Each round camera housing on a robot's head opens at the rear, and camera and heater should come out with its cover. This piece holds them. Datum: the tilt axis where it crosses the housing's axis; forward is positive.

- A foot plate on the cover, 63 wide, has its front face at -107.2.
- Camera: 50 wide, its long edges rounded 4, 0.3 kg, underside 30 below the axis, front end at 76; M4 threads in its underside at 48 and 68.
- Heater: 44 wide, 60 g, same underside; M4 threads at -34 and -4.
- Room: bore 90 back from -84, then 98.
- The heater should warm the camera too.
- Tilts ±90°; 100 a year.

The camera sits far ahead of its only support, so the carrier is a cantilever 183 long. A flat strip would shake; a channel of the same sheet is much stiffer for two bends. I use 3.04 mm 5052, which bends without cracking, welds to the foot, and spreads the heater's warmth along to the camera.

The channel is 51 wide inside, half a millimetre more than the camera on each side, so its legs also keep the camera straight. The legs bring the outside height to 22 and leave the space above them open for the camera's cable.

Its floor lies at 30 below the axis, and its lower corners, rounded by the bends, pass the 90 bore with more than 3 to spare. Four 4.5 holes along the middle take the screws of camera and heater from below. The front ends flush with the camera body.

The model, in build123d:

```python
"""Camera sled. A channel; the origin is the brief's datum, z points forward and y up."""

from build123d import *

BRACKET_T = 4.76
SHEET = 3.04
CLEAR = {3: 3.4, 4: 4.5, 5: 5.5, 6: 6.6, 8: 9, 10: 11}  # clearance holes, ISO 273
HOUSING_REAR = -116
CAMERA_W, SLED_DROP, SLED_TIP, SLED_H, CAMERA_BOLTS = 50, 30, 76, 22, (48, 68)
HEATER_BOLTS = (-34, -4)
UP = (Align.CENTER, Align.CENTER, Align.MIN)
X, Y, Z = Vector(1, 0, 0), Vector(0, 1, 0), Vector(0, 0, 1)


def at(point, z_dir=Z, x_dir=None):
    return Location(Plane(point, x_dir or (Y if abs(z_dir.X) > 0.9 else X if abs(z_dir.X) < 0.1 else Z), z_dir))


def outline(plane, *corners):
    """A closed sketch through corners (u, v), or (u, v, radius)."""
    with BuildSketch(plane) as shape:
        Polygon(*[c[:2] for c in corners], align=None)
        for u, v, radius in (c for c in corners if len(c) > 2):
            fillet(shape.vertices().sort_by_distance((u, v, 0))[0], radius)
    return shape.sketch


def bent(plane, t, radius, *line):
    """The section of a bent sheet: one face runs along line, and the metal lies to its left."""
    ways = [(Vector(b) - Vector(a)).normalized() for a, b in zip(line, line[1:])]
    near, far = [], []
    for point, before, after in zip(line, [ways[0], *ways], [*ways, ways[-1]]):
        other = Vector(point) + Z.cross(before + after) * t / (1 + before.dot(after))
        turn = before.cross(after).Z
        outer, inner = ((), ()) if abs(turn) < 1e-6 else ((radius + t,), (radius,))
        near.append((*point, *(outer if turn > 0 else inner)))
        far.append((other.X, other.Y, *(inner if turn > 0 else outer)))
    return outline(plane, *near, *far[::-1])


def holes(d, depth, way, points):
    """Holes that begin at points and run along way."""
    with Locations(*[at(point, way) for point in points]):
        Cylinder(d / 2, depth, align=UP, mode=Mode.SUBTRACT)


COVER_FLOOR = 4  # how far the cover's inner face stands inside the housing
SLED_Z = HOUSING_REAR + COVER_FLOOR + BRACKET_T

half, low = CAMERA_W / 2 + 0.5 + SHEET, -SLED_DROP - SHEET
with BuildPart() as sled:
    extrude(bent(Plane.XY.offset(SLED_Z), SHEET, SHEET, (-half, low + SLED_H), (-half, low), (half, low), (half, low + SLED_H)), SLED_TIP - SLED_Z)
    holes(CLEAR[4], SHEET, Y, [(0, low, z) for z in CAMERA_BOLTS + HEATER_BOLTS])

result = sled.part
```
